A bench instrument has a round front under its turntable, closed by a thin steel cover. This part holds the cover's upper edge and hides the joint. Datum: the turntable's axis and the deck's top.
- Three cover tabs, 1.5 mm thick and 18 mm high, lie on pads of radius 125.5 at -161°, -90° and -19° (+y points to the rear). The part clamps them.
- Each pad has an M3 thread, 7.5 deep, 11 above the deck.
- A turning skirt, 252 across, begins 22.5 above the deck. Stay below it.
- Spills behind the part must drain out beneath it.
- Leave at least 40 mm open at the rear, beside a sensor housing.
- It is visible, wiped often and splashed with dilute reagents. It carries only the screws' clamp force.
- 600 a year.

The part has to press three tabs against a round drum and look finished, so a plain bar bent to a ring is enough. I take 8 x 20 mm aluminium, rolled to an inner radius of 127 mm: the pads' 125.5 plus the tab's 1.5. Rolling stretches the outer face by about 4/131 = 3 %, which the alloy takes. Milling such a ring from plate would turn most of the plate into chips.

It spans 340°, which leaves 44 mm open at the rear. It stands from 1 to 21 mm above the deck, so liquid drains below it and the skirt turns 1.5 mm above it. The three holes are drilled after rolling, so that they meet the pads' threads, and countersunk to keep the M3 heads out of the wiping cloth's way. Black anodising protects the surface from wear and water, but acids and alkalis outside about pH 4 to 8.5 attack it, so such splashes must be wiped off at once.

Sharp edges could cut a hand that wipes the part, so the long edges and those of the two sawn ends are broken by 0.5 mm before anodising.

The model, in CadQuery:

```python
"""Rail. The turntable's axis is z; z = 0 lies 87 below the deck's top."""

import math
import cadquery as cq

CLEAR = {3: 3.4, 4: 4.5, 5: 5.5, 6: 6.6, 8: 9}
SINK = {3: 6.8, 4: 9}


def polar(radius, *angles):
    return [(radius * math.cos(math.radians(a)), radius * math.sin(math.radians(a))) for a in angles]


DECK_Z = 87
DRUM_R = 125.5
COVER_T = 1.5
RAIL_IN, RAIL_T, RAIL_H, RAIL_Z = DRUM_R + COVER_T, 8, 20, DECK_Z + 1
RAIL_SPAN = 340  # open at the rear
BREAK = 0.5  # chamfer on the edges that a wiping hand meets
RAIL_ANGLES, RAIL_SCREW_Z = (-161, -90, -19), RAIL_Z + RAIL_H / 2


def rail_places(radius):
    return [cq.Plane((x, y, RAIL_SCREW_Z), (0, 0, 1), (x, y, 0)) for x, y in polar(radius, *RAIL_ANGLES)]


rail = (
    cq.Workplane("XZ", origin=(0, 0, RAIL_Z))
    .moveTo(RAIL_IN, 0)
    .rect(RAIL_T, RAIL_H, centered=False)
    .revolve(RAIL_SPAN, (0, 0, 0), (0, 1, 0))
    .rotate((0, 0, 0), (0, 0, 1), -90 - RAIL_SPAN / 2)
    .edges()
    .chamfer(BREAK)
)
for place in rail_places(RAIL_IN + RAIL_T):
    rail = (
        rail.copyWorkplane(cq.Workplane(place))
        .pushPoints([(0, 0)])
        .cskHole(CLEAR[3], SINK[3], 90, depth=RAIL_T + 1)
    )

result = rail
```
